Grip is the job here: two driven wheels move a 3 kg household robot over tiles, wood and short carpet, and up square door sills of 12 mm.

The axle runs 37.5 mm above the floor. The wheel's ABS rim is 18 mm wide and 65 mm across at its crown, from which it falls away by 0.1 to 0.2 mm in radius toward both edges. The wheel turns in a floor opening 21.5 mm wide.

Worst load on one wheel is 15 N of weight, with 0.6 N m of drive torque when it is blocked. The tyre must not creep round the rim, mark the floor or be pulled off by a sill. It meets dust, water and floor cleaner. We need 100,000 a year.

At 0.6 N m the tyre passes 0.6 / 0.0375 = 16 N to the floor, and a stretched-on ring could creep under that. I therefore mould it straight over the rim, in a TPE grade made to bond to ABS, and no fitting step is left.

The outside is 75 mm, as the axle height demands, and the width of 18 mm matches the rim. A closed band 3 mm thick lies on the rim, and tread blocks stand 2 mm above it. The blocks give edges that can hook on a sill, where friction alone may not be enough.

There are 24 blocks in each of two rows, about 5 mm wide at a pitch of 9.8 mm. The rows are offset by half a pitch, so a block of one row carries while the other row passes a gap, and the wheel runs more smoothly. The mould parts between the rows, and each half draws its own blocks without slides.

The part in build123d (millimetres):

```python
"""Tyre. z runs outward along the axle; the tyre's middle is at z = 30, the rim's crown at z = 35."""

from functools import cache
from build123d import *

DRAFT = 0.6
EAR = 2.0  # thickness of the wheel's disc, whose outer face is level with the rim's crown
SIDES = (1, -1)  # outer row of blocks, inner row
WHEEL_R, RIM_R, TYRE_W, TRACK = 37.5, 32.5, 18.0, 246.0
ARM_X = 93.0
WHEEL_MID = TRACK / 2 - ARM_X
HEX_Z = (24.2, 33.0)


def discs(points, d):
    with BuildSketch() as sketch:
        with Locations(*points):
            Circle(d / 2)
    return sketch.sketch


def disc(d, x=0, y=0):
    return discs([(x, y)], d)


def outline(*points):
    area = sum(a[0] * b[1] - a[1] * b[0] for a, b in zip(points, points[1:] + points[:1]))
    with BuildSketch() as sketch:
        Polygon(*(points if area > 0 else points[::-1]), align=None)
    return sketch.sketch


def rise(sketch, z0, z1, draft=DRAFT, mode=Mode.ADD, on=Plane.XY):
    """Extrudes a sketch, or a list of them, from z0 to z1, narrowing toward z1."""
    faces = [f if f.normal_at().Z > 0 else -f for s in (sketch if isinstance(sketch, list) else [sketch]) for f in s.faces()]
    solids = extrude(faces, abs(z1 - z0), taper=draft, mode=Mode.PRIVATE).solids()
    add([on.location * Pos(0, 0, z0) * (s if z1 > z0 else s.mirror(Plane.XY)) for s in solids], mode=mode)


def spin(profile, at=((0, 0),), mode=Mode.ADD):
    """Revolves a profile of (r, z) points about an upright axis at each place."""
    solid = revolve(Plane.XZ * outline(*profile), Axis.Z, mode=Mode.PRIVATE)
    add([Pos(*p) * solid for p in at], mode=mode)


def rod(d, z0, z1, on=Plane.XY, at=(0, 0)):
    rise(disc(d, *at), z0, z1, 0, on=on)


TREAD_BLOCKS = 24


@cache
def make_tyre():
    half, step = TYRE_W / 2, 360 / TREAD_BLOCKS
    with BuildPart() as tyre:
        rod(2 * WHEEL_R - 4, WHEEL_MID - half, WHEEL_MID + half)
        with BuildSketch() as block:
            add(disc(2 * WHEEL_R))
            add(outline((WHEEL_R - 3, -2.9), (WHEEL_R + 1, -2.5), (WHEEL_R + 1, 2.5), (WHEEL_R - 3, 2.9)), mode=Mode.INTERSECT)
        for s in SIDES:
            rise([Rot(Z=step * (k + (s > 0) / 2)) * block.sketch for k in range(TREAD_BLOCKS)], WHEEL_MID, WHEEL_MID + s * half, 0)
        spin([(0, WHEEL_MID - half), (RIM_R - 0.2, WHEEL_MID - half), (RIM_R, HEX_Z[1] + EAR), (RIM_R - 0.1, WHEEL_MID + half), (0, WHEEL_MID + half)], mode=Mode.SUBTRACT)
    return tyre.part


result = make_tyre()
```
